This fixed foot carries a turning robot arm. Origin: floor, on the turning axis; +x is rear; mm.

- Floor: four M16 on a 270 square; 12 mm dowels at x −138, y ±96.
- Reducer output: face z 110, pilot 160, nine M10 on 135, one at +x; grease port at (−12, −47). Its case (222 wide, above z 116) and the turret (above z 140) turn.
- Cable guide: flange 70 × 4 under that face.
- Connector plate: x 195, centre z 52; M5 at y 0, ±90, z ±41 from centre; opening 164 × 62.
- Cable tray: 298 × 3, underneath, M4 every 60° on 285 but none at 120°; cables need radius 128 up to z 75.
- At z 80: clip M5 at (20, −107), earth M4 at (102, 0 and ±22).
- Stop pin: radius 168, 32 wide, down to z 108, in front at zero; stops at ±171° with 20 kN.
- Tilting moment 1,029 N m at the arm's shoulder joint, 430 above the floor; the elbow is 585 from the shoulder.
- 300 a year.

The base holds still under a tilting moment and encloses cables, so a hollow iron casting fits: stiff, heavy where weight helps, and formed round one core. The sole is milled first and locates the later cuts.

The shoulder's 1,029 N m comes with a sideways force. Taken at the elbow, it is 1,029 / 0.585 = 1.76 kN, and from 0.43 m up it adds 0.76 kN m, so about 1,790 N m tilts the foot at the floor. Across the diagonal of the bolts, this pulls 1,790 / 0.382 = 4.7 kN at one anchor, which is little for an M16. The foot is 320 mm square and 22 mm thick, with 20 mm left under the anchors' heads.

A column with walls of about 13 mm rises to a deck. The deck is 20 mm thick under the reducer and 18 mm under the M10 heads. Above it, a well of 116 mm radius leaves 5 mm round the turning case, and six holes drain it. The rim stops at z 137, 3 mm below the turret.

The connector opening has its own block at the rear. A lug 20 mm wide stands on that block and rises to z 124, so it overlaps the stop pin by 16 mm. Bosses under the deck take the clip and earth screws.

The model, in build123d:

```python
"""Base."""

import math
from collections import namedtuple
from functools import cache
from build123d import *

UP = (0, 0, 1)
DOWN = (0, 0, -1)
NEAR = (0, -1, 0)
REAR = (1, 0, 0)
PITCH = {3: 0.5, 4: 0.7, 5: 0.8, 6: 1, 8: 1.25, 10: 1.5, 12: 1.75, 14: 2}
CLEAR = {3: 3.4, 4: 4.5, 5: 5.5, 6: 6.6, 8: 9, 10: 11, 14: 15, 16: 18}
STOCK = 3
DRAFT = 1.2
LEAD_IN = 0.5
GLAND_WIDE = 2.7
GLAND_DEEP = 1.55
DRILL_POINT, MARK_W = 140, 2  # point angle; width of the zero marks
Cuts = namedtuple("Cuts", "name kind d depth way spots above pitch", defaults=(0, None))


def turned(x, y, angle):
    c, s = math.cos(math.radians(angle)), math.sin(math.radians(angle))
    return x * c - y * s, x * s + y * c


def ring(pcd, count, start=0, centre=(0, 0), skip=()):
    points = [turned(pcd / 2, 0, start + 360 * k / count) for k in range(count) if k not in skip]
    return [(centre[0] + u, centre[1] + v) for u, v in points]


def grid(us, vs):
    return [(u, v) for u in us for v in vs]


def on_x(x, points=((0, 0),)):
    return [(x, y, z) for y, z in points]


def on_y(y, points=((0, 0),)):
    return [(x, y, z) for x, z in points]


def on_z(z, points=((0, 0),)):
    return [(x, y, z) for x, y in points]


def seat(origin, way, turn=0):
    """A place whose z points along way."""
    across = Vector(0, 1, 0) if abs(way[0]) > 0.99 else Vector(1, 0, 0) - Vector(way) * way[0]
    return Plane(origin, x_dir=across, z_dir=way).location * Rot(0, 0, turn)


def named(*cuts):
    return {cut.name: cut for cut in cuts}


def zero_mark(face, inner, rim, deep):
    """A flat for the groove that runs along the face's x, from the radius inner out through the rim."""
    return Plane(face).offset(-deep), [(inner, -MARK_W / 2, 0.95), (rim + 3, -MARK_W / 2), (rim + 3, MARK_W / 2), (inner, MARK_W / 2, 0.95)], deep


Cycloid = namedtuple("Cycloid", "ratio out pilot od hole pcd count screw front flange seat back length bolt bolts")
CYCLOID_1 = Cycloid(32.54, 160, 182, 222, 61, 208, 8, 8, 6, 20, 38, 58, 58, 10, ring(135, 9))
GREASE_WAY = {32.54: (-12, 47), 121: (-38, -23), 105: (0, 34)}  # grease passage through the output, by ratio
FOOT, FOOT_T, FOOT_R, ANCHORS, DOWELS = 320, 22, 28, grid((-135, 135), (-135, 135)), grid((-138,), (-96, 96))
COLUMN_R, COLLAR_R, WELL_R, BASE_TOP, BASE_WALL = 148, 137, 116, 137, 12
J1_FACE, DECK_LOW, DECK_TOP, CABLE_WAY = 110, 90, 114, 44
PLATE_X = 195
PLATE_Z = 52
PLATE_W = 194
WINDOW_W = 164
WINDOW_H = 62
PLATE_SCREWS = grid((-90, 0, 90), (-41, 41))
BOSS_Z, CLIP_AT, BASE_EARTHS = 80, (20, -107), grid((102,), (-22, 0, 22))  # bosses under the deck for the cable clip and three earth screws
SPIRAL_END = 120
TRAY_D = 298
TRAY_PLAY = 0.4
TRAY_TOP = 6
TRAY_SCREWS = ring(285, 6, skip=(0,))
STOP_R = 168
STOP_LUG = 20
STOP_LUG_TOP = 124
J1_GREASE_AT, J1_INLET_Y, J1_INLET_Z = (GREASE_WAY[CYCLOID_1.ratio][0], -GREASE_WAY[CYCLOID_1.ratio][1]), -138, 100
J1_INLET = [(J1_GREASE_AT[0], J1_INLET_Z)]
BASE_CUTS = named(
    Cuts("weep holes", "drill", CLEAR[6], DECK_TOP - DECK_LOW + 1, UP, on_z(DECK_TOP, ring(196, 6, 30))),
    Cuts("anchor holes", "drill", CLEAR[16], FOOT_T + 2, DOWN, on_z(0, ANCHORS)),
    Cuts("dowel holes", "ream", 12, FOOT_T + 1, DOWN, on_z(0, DOWELS)),
    Cuts("tray seat", "seat", TRAY_D + TRAY_PLAY, TRAY_TOP, DOWN, on_z(0)),
    Cuts("tray screws", "tap", 4, 9, DOWN, on_z(TRAY_TOP, [turned(x, y, SPIRAL_END) for x, y in TRAY_SCREWS])),
    Cuts("output screw seats", "spot", 19, 2, DOWN, on_z(DECK_LOW, CYCLOID_1.bolts), 2),
    Cuts("boss faces", "spot", 19, 2, DOWN, on_z(BOSS_Z - 2, [CLIP_AT, *BASE_EARTHS]), 1),
    Cuts("clip screw", "tap", 5, 11, DOWN, on_z(BOSS_Z, [CLIP_AT])),
    Cuts("earth screws", "tap", 4, 9, DOWN, on_z(BOSS_Z, BASE_EARTHS)),
    Cuts("collar", "face", 2 * COLLAR_R + 6, 0, UP, on_z(BASE_TOP), STOCK + 1),
    Cuts("anchor seats", "spot", 34, 2, UP, on_z(FOOT_T, ANCHORS), 2),
    Cuts("output pilot", "seat", CYCLOID_1.out, DECK_TOP - J1_FACE, UP, on_z(DECK_TOP), 1),
    Cuts("tube seat", "seat", 70, 4, UP, on_z(J1_FACE)),
    Cuts("output screws", "drill", CLEAR[10], J1_FACE - DECK_LOW, UP, on_z(J1_FACE, CYCLOID_1.bolts)),
    Cuts("grease gland", "spot", 16, GLAND_DEEP, UP, on_z(J1_FACE, [J1_GREASE_AT])),
    Cuts("grease riser", "drill", 6, J1_FACE - J1_INLET_Z, UP, on_z(J1_FACE, [J1_GREASE_AT])),
    Cuts("grease passage", "drill", 8.5, J1_GREASE_AT[1] - J1_INLET_Y + 4, NEAR, on_y(J1_INLET_Y, J1_INLET)),
    Cuts("grease inlet", "tap", 10, 10, NEAR, on_y(J1_INLET_Y, J1_INLET), 0, 1),
    Cuts("plate screws", "tap", 5, 11, REAR, on_x(PLATE_X, [(y, z + PLATE_Z) for y, z in PLATE_SCREWS])))


def outline(points):
    """A sketch through (u, v) corners; a third number rounds that corner."""
    with BuildSketch() as sketch:
        Polygon(*[p[:2] for p in points], align=None)
        for u, v, radius in [p for p in points if len(p) == 3]:
            fillet(sketch.vertices().sort_by_distance((u, v, 0))[0], radius)
    return sketch.sketch


def panel(u0, u1, v0, v1, radius=0):
    return [(u, v, radius) if radius else (u, v) for u, v in ((u0, v0), (u1, v0), (u1, v1), (u0, v1))]


def spun(profile):
    """The solid that an (r, z) outline sweeps about z."""
    with BuildPart() as part:
        revolve(Plane.XZ * outline(profile), Axis.Z)
    return part.part


def prism(sketch, plane, start, end):
    with BuildPart() as part:
        extrude(plane.offset(start) * sketch, end - start, dir=plane.z_dir)
    return part.part


def drawn(sketch, plane, above, below=0, edge=0, draft=DRAFT):
    """A cast body that narrows by its draft to each side of plane, with its end edges rounded."""
    halves = []
    for height, side in ((above, 1), (below, -1)):
        if height:
            with BuildPart() as half:
                extrude(sketch, height, taper=draft)
                radius = edge[side < 0] if isinstance(edge, tuple) else edge
                if radius:
                    fillet(half.faces().sort_by(Axis.Z)[-1].edges(), radius)
            halves.append(half.part if side > 0 else half.part.mirror(Plane.XY))
    with BuildPart() as whole:
        add([plane.location * half for half in halves])
    return whole.part


def hole_sizes(cut):
    """Drill diameter, depth of its full diameter, and depth of the tap or reamer."""
    pitch = cut.pitch or PITCH.get(cut.d, 0)
    if cut.kind == "tap":
        return cut.d - pitch, cut.depth + 2 * pitch, cut.depth
    if cut.kind == "tap through":
        return cut.d - pitch, cut.depth + 4 * pitch, cut.depth + 2.2 * pitch
    if cut.kind == "ream":
        return cut.d - 0.2, cut.depth + 1, cut.depth
    return cut.d, cut.depth, 0


def machined(cuts):
    """Takes the cuts out of the part that is being built."""
    for cut in cuts.values():
        r = cut.d / 2
        if cut.kind == "groove":
            add(seat(*cut.spots, cut.way) * spun(panel(r, r + GLAND_WIDE, -cut.depth, 0)), mode=Mode.SUBTRACT)
            continue
        if cut.kind in ("spot", "face"):
            wall = [(r, cut.above), (r, -cut.depth), (0, -cut.depth)]
        elif cut.kind == "seat":
            wall = [(r + LEAD_IN + cut.above, cut.above), (r, -LEAD_IN), (r, -cut.depth), (0, -cut.depth)]
        else:
            drill, deep, sized = hole_sizes(cut)
            step = [(r, -sized), (drill / 2, -sized)] if sized else []
            wall = [(r, cut.above), *step, (drill / 2, -deep), (0, -deep - drill / 2 / math.tan(math.radians(DRILL_POINT / 2)))]
        tool = spun([(0, cut.above), *wall][::-1])
        add([seat(spot, cut.way) * tool for spot in cut.spots], mode=Mode.SUBTRACT)


def faced(flats):
    """Takes milled flats out of the part that is being built."""
    for plane, points, height in flats.values():
        add(prism(outline(points), plane, 0, height), mode=Mode.SUBTRACT)


BASE_FLATS = {
    "sole": (Plane((0, 0, 0), (1, 0, 0), DOWN), panel(-FOOT / 2 - 8, PLATE_X + 12, -FOOT / 2 - 8, FOOT / 2 + 8), STOCK + 2),
    "J1 zero mark": zero_mark(seat((0, 0, BASE_TOP), UP, 90), COLLAR_R - 10, COLLAR_R, 2),
    "grease inlet seat": (Plane(seat(*on_y(J1_INLET_Y, J1_INLET), NEAR)), panel(-24, 48, -11, BASE_TOP - J1_INLET_Z), STOCK + 2),
    "plate face": (Plane.YZ.offset(PLATE_X), panel(-PLATE_W / 2 - 12, PLATE_W / 2 + 12, -4, 2 * PLATE_Z + 4), STOCK + 2)}


@cache
def base_body():
    sole = Plane.XY.offset(-STOCK)
    top = BASE_TOP + STOCK
    with BuildPart() as body:
        add(drawn(outline(panel(-FOOT / 2, FOOT / 2, -FOOT / 2, FOOT / 2, FOOT_R)), sole, FOOT_T + STOCK, edge=4))
        add(spun([(0, 0), (COLUMN_R + 6, 0), (COLUMN_R + 6, FOOT_T - 1), (COLUMN_R - 1, FOOT_T + 4, 8), (COLLAR_R, top), (0, top)]))
        add(drawn(outline(panel(80, PLATE_X + STOCK + 1.5, -PLATE_W / 2 - 7, PLATE_W / 2 + 7, 8)), sole, 2 * PLATE_Z + STOCK, edge=4))
        add(drawn(outline(panel(WELL_R + 8, STOP_R + 24, -STOP_LUG / 2, STOP_LUG / 2, 4)), Plane.XY.offset(DECK_LOW + 6), STOP_LUG_TOP - DECK_LOW - 6, edge=2))
        add(spun([(0, DECK_TOP), (WELL_R, DECK_TOP, 4), (WELL_R + 2, top + 1), (0, top + 1)]), mode=Mode.SUBTRACT)
    return body.part


@cache
def base_room():
    """The hollow under the deck, with the cable way and the tunnel to the connector plate."""
    with BuildPart() as room:
        add(spun([(0, -STOCK - 20), (COLUMN_R - BASE_WALL - 1, -STOCK - 20), (COLUMN_R - BASE_WALL, -STOCK), (COLLAR_R - BASE_WALL + 3, DECK_LOW, 10),
                  (CABLE_WAY / 2 + 1, DECK_LOW, 6), (CABLE_WAY / 2 - 1, DECK_TOP + 16), (0, DECK_TOP + 16)]))
        window = panel(-WINDOW_W / 2, WINDOW_W / 2, PLATE_Z - WINDOW_H / 2, PLATE_Z + WINDOW_H / 2, 6)
        add(prism(outline(window), Plane.YZ, 60, PLATE_X + 30))
        boss = spun([(0, BOSS_Z - 2), (7, BOSS_Z - 2), (8, DECK_LOW + 1), (0, DECK_LOW + 1)])
        add([Pos(*spot) * boss for spot in (CLIP_AT, *BASE_EARTHS)], mode=Mode.SUBTRACT)
    return room.part


with BuildPart() as base:
    add(base_body())
    add(base_room(), mode=Mode.SUBTRACT)
    faced(BASE_FLATS)
    machined(BASE_CUTS)

result = base.part
```
